- Connects the customer's two air lines, opening and closing, to the side of a valve's drive housing.
- Datum: middle of the pad's place on the housing's flat side, which is 45 mm wide; y across, z up.
- Housing: 2.5 mm air holes at y −10.5, z 15.5 and y 10.5, z −15.5. M4 threads at y 0, z ±27.
- Customer's fittings: G1/8, ISO 228.
- Air at 4.5 to 6 bar, proof 10 bar. A line moves up to 0.14 litre a stroke, and the flow must be held back so that a stroke takes roughly a second.
- 50 °C in use.
- 400 a year.

Each G1/8 port sits straight over its hole in the housing, so no cross drilling is needed. The two ports are then 37 mm apart on the diagonal, which leaves room for fittings and a spanner.

The pad is milled from 6061-T6 and anodised, 36 x 65 x 12 mm. The thickness adds up from the port, 9.2 mm deep, and the O-ring recess behind, 1.15 mm deep. Between them remains a wall of 1.65 mm. A 1.2 mm hole through that wall is the throttle, so speed control needs no extra piece. Its size has to be confirmed by timing a stroke.

The recesses are 8.2 mm across for 5 x 1.5 mm O-rings, which the joint squeezes by 23%. At 10 bar, air parts the joint with only about 53 N at each ring, so two M4 screws, sunk 4.5 mm, are ample.

CAD program (OpenSCAD, mm):

```openscad
// Air pad.

$fn = 96;
eps = 0.01;

PAD_T = 12;
PAD_W = 36;
PAD_H = 65;
PAD_R = 1;
PAD_SCREW_Z = 27;
PAD_HEAD_D = 8;
PAD_SINK = 4.5;
PORTS = [[-10.5, 15.5], [10.5, -15.5]];  // open, close
PORT_D = 9.728;
PORT_CORE = 8.8;
PORT_THREAD = 7.5;
PORT_DEPTH = 9.2;
THROTTLE_D = 1.2;
PORT_RING_D = 8.2;
PORT_RING_DEPTH = 1.15;
CLEAR_M4 = 4.5;

// hole from the outer face, z = 0, into the pad
module hole(d, depth) {
    translate([0, 0, -eps])
        cylinder(d = d, h = depth + eps);
}

module port() {
    hole(PORT_D, PORT_THREAD);
    hole(PORT_CORE, PORT_DEPTH);
    hole(THROTTLE_D, PAD_T + eps);
    // ring recess in the mounting face
    translate([0, 0, PAD_T - PORT_RING_DEPTH])
        cylinder(d = PORT_RING_D, h = PORT_RING_DEPTH + eps);
}

module screw_hole() {
    hole(CLEAR_M4, PAD_T + eps);
    hole(PAD_HEAD_D, PAD_SINK);
}

// drawn flat with the outer face at z = 0, then stood up with the mounting face at x = 0
module pad() {
    translate([-PAD_T, 0, 0])
        rotate([90, 0, 90])
            difference() {
                linear_extrude(PAD_T)
                    offset(r = PAD_R)
                        square([PAD_W - 2 * PAD_R, PAD_H - 2 * PAD_R], center = true);
                for (p = PORTS)
                    translate(p) port();
                for (s = [-1, 1])
                    translate([0, s * PAD_SCREW_Z]) screw_hole();
            }
}

pad();
```
